A blade guard hangs beside the right flank of a robotic mower, and this bracket joins it to the shell, 1,000 times a year. In axes along the bracket (x to the left from the mower's middle, y rearward, z up from the ground), the flank offers two M6 seats that face outward, at (−247, −356, 156) and (−242.7, −208, 177), and the guard's flat top meets the bracket at z = 132 with three M5 screws at x = −274, y = −336, −279 and −222. If the guard catches on a post, the wheels can push with about 210 N at its outer edge, x = −354; grass, water and sunlight reach every face.

The 210 N act about 80 mm outside the guard's screws, so the bracket has to resist twisting as well as pull. I use PP-GF30, injection moulded, for stiffness at 3 mm wall. It must be a UV-stabilised grade, because plain polypropylene turns brittle in sunlight and the guard would break away.

It is a box 32 mm deep, open toward the flank so that the core can leave. A hollow column runs from the outer face to each M6 seat, so the bolts clamp solid plastic and not the open box. Below each column a rib runs down to the guard's ledge and carries that load into the column. The rib ends 1 mm short of the seat, so that only the column bears on the flank.

The outer face is bevelled by 8 mm and has a closed recess 22 mm deep. The front end runs down past the guard's top to z = 92.

The bolt columns lie along the draw and are moulded. The three guard holes lie across it; they are drilled afterwards, which saves slides.

The model, in CadQuery:

```python
"""Right bracket."""

import math
import cadquery as cq

WALL = 3  # moulded walls
DRAFT = 0.6
BRACKET_IN = 262
BRACKET_OUT = 294
BRACKET_BEVEL = 8
GUARD_TOP = 132
BRACKET_BLEND = 2
BRACKET = [(-388, 92, 4), (-388, 215, 44), (-166, 241, 16), (-184, GUARD_TOP, 9), (-356, GUARD_TOP, 3), (-360, 92, 4)]  # y, z, corner radius
BRACKET_WINDOW = [(-336, 153, 7), (-336, 181, 10), (-238, 196, 9), (-224, 153, 7)]
BRACKET_BOLTS = [(-356, 156, 247), (-208, 177, 242.7)]  # y, z, and x of the pad on the flank
GUARD_SCREWS = [(274, y) for y in (-336, -279, -222)]


def lean(height):
    return height * math.tan(math.radians(DRAFT))


def outline(corners, x, inset=0):
    """A closed wire at x through anticlockwise or clockwise corners (y, z, radius), moved inward by inset."""
    points = [cq.Vector(y, z) for y, z, _ in corners]
    turn = math.copysign(1, sum(a.cross(b).z for a, b in zip(points, points[1:] + points[:1])))
    marks = []
    for k, corner in enumerate(corners):
        a = (points[k] - points[k - 1]).normalized()
        b = (points[(k + 1) % len(points)] - points[k]).normalized()
        bend = math.atan2(a.cross(b).z, a.dot(b))
        halfway = cq.Vector(-(a + b).y, (a + b).x).normalized()
        tip = points[k] + halfway * (turn * inset / math.cos(bend / 2))
        radius = max(corner[2] - inset * turn * math.copysign(1, bend), 0.6)
        run = radius * abs(math.tan(bend / 2))
        middle = tip + halfway * math.copysign(radius / math.cos(bend / 2) - radius, bend)
        marks.append((tip - a * run, middle, tip + b * run))

    start, middle, end = marks[0]
    path = cq.Workplane("YZ", origin=(x, 0, 0)).moveTo(start.x, start.y).threePointArc(middle, end)
    for start, middle, end in marks[1:]:
        path = path.lineTo(start.x, start.y).threePointArc(middle, end)
    return path.close().val()


def stack(corners, levels):
    """A solid ruled through one outline at several (x, inset)."""
    return cq.Workplane(obj=cq.Solid.makeLoft([outline(corners, x, inset) for x, inset in levels], True))


def post(d, start, end, y, z):
    """A boss or a cored hole along x: d across at start, narrowing toward end."""
    length = abs(end - start)
    direction = cq.Vector(math.copysign(1, end - start), 0, 0)
    return cq.Workplane(obj=cq.Solid.makeCone(d / 2, d / 2 - lean(length), length, cq.Vector(start, y, z), direction))


def bracket_body(inset=0):
    side = BRACKET_OUT - BRACKET_BEVEL
    edge = lean(side - BRACKET_IN)
    return stack(BRACKET, [(BRACKET_IN - inset, inset), (side - 0.4 * inset, inset + edge), (BRACKET_OUT - inset, 0.4 * inset + edge + BRACKET_BEVEL)])


def bracket_window(inset=0):
    return stack(BRACKET_WINDOW, [(BRACKET_OUT + 1, -inset), (BRACKET_OUT - 22 - inset, 3 - inset)])


def bracket_rib(y, z, x):
    height = z - GUARD_TOP - 1.5
    slimming = 2 * lean(BRACKET_OUT - x - 1)
    return (
        cq.Workplane("YZ", origin=(BRACKET_OUT, y, z - height / 2))
        .rect(3.2, height)
        .workplane(offset=x + 1 - BRACKET_OUT)
        .rect(3.2 - slimming, height - slimming)
        .loft(ruled=True)
    )


def make_left_bracket():
    room = bracket_body(WALL / 2).union(
        cq.Workplane("XY", origin=(200, -400, GUARD_TOP)).box(BRACKET_IN + 1 - 200, 240, 250 - GUARD_TOP, centered=False)
    )
    bracket = (
        bracket_body()
        .edges()
        .filter(lambda e: abs(e.Center().x - (BRACKET_OUT - BRACKET_BEVEL)) < 0.01)
        .fillet(BRACKET_BLEND)
        .cut(bracket_body(WALL).cut(bracket_window(WALL)))
    )
    for y, z, x in BRACKET_BOLTS:
        bracket = (
            bracket.union(post(13.5, BRACKET_OUT - 1, x, y, z))
            .union(bracket_rib(y, z, x).intersect(room))  # carries the guard's load into the column, and ends 1 mm short of the flank's seat
            .cut(post(7.6, x, BRACKET_OUT + 1, y, z))
        )
    screws = (
        cq.Workplane("XY", origin=(0, 0, GUARD_TOP - 1))
        .pushPoints(GUARD_SCREWS)
        .circle(5.5 / 2)
        .extrude(WALL + 2)
    )
    return bracket.cut(bracket_window()).cut(screws)


result = make_left_bracket().mirror("YZ")
```
